This shaft drives a wafer grinder's wheel and runs on air films. Datum: z 0 at the bearing sleeve's lower end; wheel below, motor above.
- Sleeve: one-piece bronze, bore 70.016 mm, z 0 to 160. Films of 8 µm lie in the bore and at both ends, where thrust faces 130 mm across are needed. Each end is recessed 1.5 mm deep out to 84 mm across, to collect spent journal air.
- Upper thrust disc: separate, bore 52 mm, 16 mm thick, held by an M50 x 1.5 nut.
- Wheel mount: at z −43, socket 70 mm across and 4 mm deep, four M8 screws on 46 mm. A 10 x 2 mm O-ring in the shaft's end seals the water there.
- Rotor: bore 45 mm, z 213 to 299, pressed on.
- Encoder ring: bore 35.1 mm, z 330 to 338.
- Rotary union: M16 x 1.5 at z 340. Deionised water runs from it through the shaft to the wheel.
- 7000 rpm, 15 N m peak; up to 450 N at 98.5 mm off the axis.
- If the air fails, the bearing faces touch.
- The room is at 20 to 30 °C.
- 240 a year.

Water runs through the shaft, the bearing may touch when air fails, and the shaft has to grow with its bronze sleeve. So I chose 304 stainless steel, with 0.05 mm of hard chrome on the journal and thrust face. The shaft is turned, drilled and tapped, and these two faces are ground 0.05 mm deep to make room for the chrome. They are plated and ground to size, the other fits are ground, and the shaft is balanced for 7000 rpm.

The lower thrust disc is part of the shaft. The upper one has to come off, or the shaft could not enter a one-piece sleeve. Above the 70 mm journal the fits step down, 52, 50, 45 and 35 mm, so disc, nut, rotor and encoder ring all go on from the motor's end.

An 8 mm bore carries the water. Two 4 mm holes through the disc vent spent journal air. Torque hardly matters: 15 N m in the 43.8 mm neck gives 16 x 15 / (π x 0.0438³), about 0.9 MPa.

Heat and water rule out 440C, the stainless steel that hardens. Over 160 mm the bronze would outgrow it by about 1.3 µm/K, so 12 K of warming would use up the 16 µm of thrust play. A room at 30 °C alone would take 13 µm of it, and running adds heat, so the thrust faces would touch. 440C also resists rust well only when hardened, and the water bore would stay soft. 304 grows by 17.3 µm/m per kelvin and the bronze by 18.5, so over 160 mm they part by only 0.2 µm/K, and the play lasts for about 80 K if both warm alike. A sleeve warmer than the shaft still takes 3 µm for each kelvin between them. A shaft warmer than the sleeve, as the rotor may make it, takes 1.2 µm per kelvin of the 16 µm of play in the bore, so 13 K between them would use that up. The first spindle's end play and its play in the bore are therefore to be measured hot, straight after a run at 7000 rpm.

I ask the upper disc's designer for 304 too, with the same chrome on its thrust face: a disc that grows less than the shaft could work loose under its nut. Stainless screws can seize in 304, so the wheel mount's four M8 screws get anti-seize paste and a torque to suit it.

The part in OpenSCAD (millimetres):

```openscad
// Spindle shaft, wheel end down. Here z 0 lies 90 mm below the brief's datum: the sleeve's lower end is at z 90.
// 304 stainless steel. The sizes of the journal and thrust face include 0.05 mm of hard chrome.

$fn = 192;

SNUG = 0.03;  // play of the nose and of the upper disc's seat; on the rotor's seat, the interference
EDGE = 0.5;  // broken edges
LEAD = 1.5;  // lead-ins
RELIEF = [4, 0.6];  // width and depth of a relief for the grinding wheel
COARSE = 1.25;  // pitch of M8
FINE = 1.5;  // pitch of the union's thread and the nut's
DRILL_POINT = 118;
SEAL_SEAT = [14, 1.5];  // diameter and depth of its counterbore
THREAD_UNDERCUT = 2.4;
VENT_D = 4;
VENT_PCD = 79;
JOURNAL_D = 70;
TAIL_D = 35;
WATER_BORE = 8;
UNION_THREAD = [16, 16];  // diameter, depth
WHEEL_NOSE = 47;
NOSE_PCD = 46;
SPINDLE_SLEEVE = [90, 250];
THRUST_D = 130;
JACKET_TOP = 430;
ROTOR_BORE = 45;
WATER_JACKET = [300, 392];
ROTOR_L = 86;
THRUST_T = 16;
THRUST_BORE = 52;
SPINDLE_NUT = [50, 70, 14];  // thread, across, high
eps = 0.01;

function mid(limits) = (limits[0] + limits[1]) / 2;

function point_length(d) = d / 2 / tan(DRILL_POINT / 2);

function core_size(size, pitch) =
    let (core = size - pitch)
    core < 13 ? round(10 * core) / 10 : floor(4 * core) / 4;

function tap_drill_depth(depth, pitch) = depth + 3 * pitch;

function unit(v) = v / norm(v);

// Points on a bolt circle.
module bolt_circle(pcd, count, z, start = 0) {
    for (k = [0 : count - 1])
        rotate([0, 0, start + 360 * k / count])
            translate([pcd / 2, 0, z])
                children();
}

// A blind thread going up from the origin, drilled three pitches deeper.
module tap(size, depth, pitch) {
    core = core_size(size, pitch);
    drilled = tap_drill_depth(depth, pitch);
    rotate_extrude()
        polygon([
            [0, -eps], [size / 2, -eps], [size / 2, depth], [core / 2, depth],
            [core / 2, drilled], [0, drilled + point_length(core)]
        ]);
}

// A counterclockwise profile of [diameter, z] with every outside corner broken;
// a third number at a corner gives another chamfer.
module chamfered(profile) {
    n = len(profile);
    corners = [for (p = profile) [p[0] / 2, p[1]]];
    polygon([
        for (i = [0 : n - 1])
            let (
                here = corners[i],
                come = unit(here - corners[(i + n - 1) % n]),
                go = unit(corners[(i + 1) % n] - here),
                size = len(profile[i]) > 2 ? profile[i][2]
                     : cross(come, go) > 0.99 ? EDGE : 0
            )
            each (size > 0 ? [here - come * size, here + go * size] : [here])
    ]);
}

// A groove in a shaft of that diameter, from its shoulder at z; its corners are eased against cracks.
module relief(d, z, way) {
    wide = RELIEF[0];
    deep = RELIEF[1];
    ease = 0.4;
    corners = [
        [-eps, 0], [deep - ease, 0], [deep, ease],
        [deep, wide - ease], [deep - ease, wide], [-eps, wide]
    ];
    polygon([for (c = corners) [d / 2 - c[0], z + way * c[1]]]);
}

SPINDLE_THREAD = [SPINDLE_SLEEVE[1] + THRUST_T - 1, SPINDLE_SLEEVE[1] + THRUST_T + SPINDLE_NUT[2] + 2];

low = SPINDLE_SLEEVE[0];
high = SPINDLE_SLEEVE[1];
first = mid(WATER_JACKET) - ROTOR_L / 2;
last = mid(WATER_JACKET) + ROTOR_L / 2;
nose = JOURNAL_D - SNUG;
seat = THRUST_BORE - SNUG;
thread = SPINDLE_NUT[0];

module shaft() {
    rotate_extrude()
        difference() {
            chamfered([
                [WATER_BORE, WHEEL_NOSE, 0],
                [nose, WHEEL_NOSE, 1],
                [nose, low - THRUST_T],
                [THRUST_D, low - THRUST_T],
                [THRUST_D, low],
                [JOURNAL_D, low],
                [JOURNAL_D, high, 1],
                [seat, high],
                [seat, SPINDLE_THREAD[0] - 3],
                [thread - THREAD_UNDERCUT, SPINDLE_THREAD[0] - 3, 0.4],
                [thread - THREAD_UNDERCUT, SPINDLE_THREAD[0], 0.4],
                [thread, SPINDLE_THREAD[0], 0],
                [thread, SPINDLE_THREAD[1], 1],
                [thread - THREAD_UNDERCUT, SPINDLE_THREAD[1]],
                [thread - THREAD_UNDERCUT, first, 0],
                [ROTOR_BORE + SNUG, first],
                [ROTOR_BORE + SNUG, last + 2, LEAD],
                [TAIL_D, last + 2, 1],
                [TAIL_D, JACKET_TOP],
                [WATER_BORE, JACKET_TOP, 0]
            ]);
            relief(nose, low - THRUST_T, -1);
            relief(JOURNAL_D, low, 1);
            relief(seat, high, 1);
            relief(ROTOR_BORE + SNUG, first, 1);
        }
}

difference() {
    shaft();

    // seal seat
    translate([0, 0, WHEEL_NOSE - eps])
        cylinder(d = SEAL_SEAT[0], h = SEAL_SEAT[1] + eps);

    // water union
    translate([0, 0, JACKET_TOP])
        mirror([0, 0, 1])
            tap(UNION_THREAD[0], UNION_THREAD[1], FINE);

    // wheel screws
    bolt_circle(NOSE_PCD, 4, WHEEL_NOSE, 45)
        tap(8, 18, COARSE);

    // vents through the thrust collar
    bolt_circle(VENT_PCD, 2, low - THRUST_T - eps)
        cylinder(d = VENT_D, h = THRUST_T + 2 * eps);
}
```
